- Job: close the top of a robot's tail, and the gap between the tail and the plate above the body.
- Datum: the ground under the middle of the wheel axle, x left, y rear, z up.
- The tail's wall is 2 mm aluminium sheet with its top edge at z 204. Its outside runs at x ±138 to y 152, then straight to x ±108 at y 268.
- The body's side plates end at y 135. The plate above has its underside at z 226.
- A rubber bumper runs round that plate's rim, with its underside at z 215. Its inside has 16 equal flats, each 193 mm from the upright line through x 0, y 0; one faces straight to the rear.
- The bumper's 2.5 mm lead crosses over the tail into the body at x 0, z 221.5, and stays in place when the tail is removed.
- Lid and tail come off as one: 11 mm down, then to the rear.
- It carries nothing. Five a year, indoors.

The lid has two openings to close, one level and one upright, so I make it from one piece of 2 mm 5052 with a single bend. The flat part lies on the tail's wall. Its front edge turns up at y 135.5, just behind the side plates, and ends at z 225, 1 mm under the plate above.

At the lid's full width, the upright edge doesn't clear the bumper. Its outer corners, at x ±137, y 137.5, then lie 194.1 mm out at 45 degrees, where the bumper's inside is at 193, so they run 1.1 mm into it from z 215 up. I therefore cut each end of the upright edge back by 3 mm, to x ±134, from z 213 to the top. That leaves 1 mm to the bumper, and the side plates still cover the corners.

The edge is set in 1 mm from the wall's outside. That leaves a ledge for stitch welds, and the weld doesn't stand out past the side. Using the same alloy as the wall keeps the welding simple.

The lead passes through a notch 14 mm wide and 7 mm deep, open at the top. When the tail drops 11 mm, the upright edge sinks clear of the lead, which needn't be unplugged there. A closed hole would trap it.

The model, in FreeCAD:

```python
"""Tail lid. x and y are as on the robot; z = 0 is the top edge of the tail's wall, 204 above the ground."""

import math
import FreeCAD as App
import Part
from FreeCAD import Vector


def tan(degrees):
    return math.tan(math.radians(degrees))


def both_sides(half):
    """An outline from its +x half."""
    return [*half, *((-x, y) for x, y in reversed(half))]


SHEET, SHEET_R = 2, 2  # shells and brackets, and their inside bend radius
BODY_X = 136
BODY_REAR = 135
COVER_X = BODY_X + SHEET  # nose and tail lap over the side plates
MID_Z = 226
TAIL_LAP, TAIL_KNEE, TAIL_END, TAIL_X = 116, 152, 268, 108
TAIL_TOP = 204


def prism(points, z0, z1, radius):
    """An outline with round corners, extruded from z0 to z1."""
    corners = [Vector(x, y, z0) for x, y in points]
    outline = Part.makePolygon(corners + corners[:1])
    solid = Part.Face(outline).extrude(Vector(0, 0, z1 - z0))
    return solid.makeFillet(radius, [e for e in solid.Edges if e.BoundBox.ZLength > 1])


def slab(size, y0, y1, radius, centre):
    """A rectangle in x and z with round corners, extruded from y0 to y1."""
    width, height = size
    x, z = centre
    box = Part.makeBox(width, y1 - y0, height, Vector(x - width / 2, y0, z - height / 2))
    return box.makeFillet(radius, [e for e in box.Edges if e.BoundBox.YLength > 1])


def folded(front, rear, height, thickness, radius, x0, x1):
    """Bent sheet, flat from front to rear and upright at the front, with that inside radius, from x0 to x1."""
    outer = radius + thickness
    y, z = front + outer, outer  # centre of the bend

    def bend(r):
        d = r * math.sqrt(0.5)
        return Vector(x0, y - r, z), Vector(x0, y - d, z - d), Vector(x0, y, z - r)

    outside, inside = bend(outer), bend(radius)
    rear_low, rear_high = Vector(x0, rear, 0), Vector(x0, rear, thickness)
    top_front, top_back = Vector(x0, front, height), Vector(x0, front + thickness, height)
    section = Part.Wire([
        Part.LineSegment(top_front, outside[0]).toShape(),
        Part.Arc(*outside).toShape(),
        Part.LineSegment(outside[2], rear_low).toShape(),
        Part.LineSegment(rear_low, rear_high).toShape(),
        Part.LineSegment(rear_high, inside[2]).toShape(),
        Part.Arc(*reversed(inside)).toShape(),
        Part.LineSegment(inside[0], top_back).toShape(),
        Part.LineSegment(top_back, top_front).toShape(),
    ])
    return Part.Face(section).extrude(Vector(x1 - x0, 0, 0))


def tail_outline(off, front):
    """The +x half of the tail's plan, off outside its shell, from y = front."""
    lean = math.degrees(math.atan2(COVER_X - TAIL_X, TAIL_END - TAIL_KNEE))
    x = COVER_X + off
    return [(x, front), (x, TAIL_KNEE + off * tan(lean / 2)), (TAIL_X + off * tan(45 - lean / 2), TAIL_END + off)]


front, height = BODY_REAR + 0.5, MID_Z - TAIL_TOP - 1
lid = folded(front, TAIL_END, height, SHEET, SHEET_R, -BODY_X - 5, BODY_X + 5)
lid = lid.common(prism(both_sides(tail_outline(-SHEET / 2, TAIL_LAP)), -1, height + 1, 3))
lid = lid.cut(slab((14, 14), front - 1, front + 3, 3, (0, height)))  # way for the bumper's lead
for side in (1, -1):  # 3 mm off each end of the upright edge, over its top 12 mm, to clear the bumper
    lid = lid.cut(slab((6, 24), front - 1, front + 3, 1, (side * (COVER_X - SHEET / 2), height)))

result = lid.removeSplitter()
Part.show(result)
```
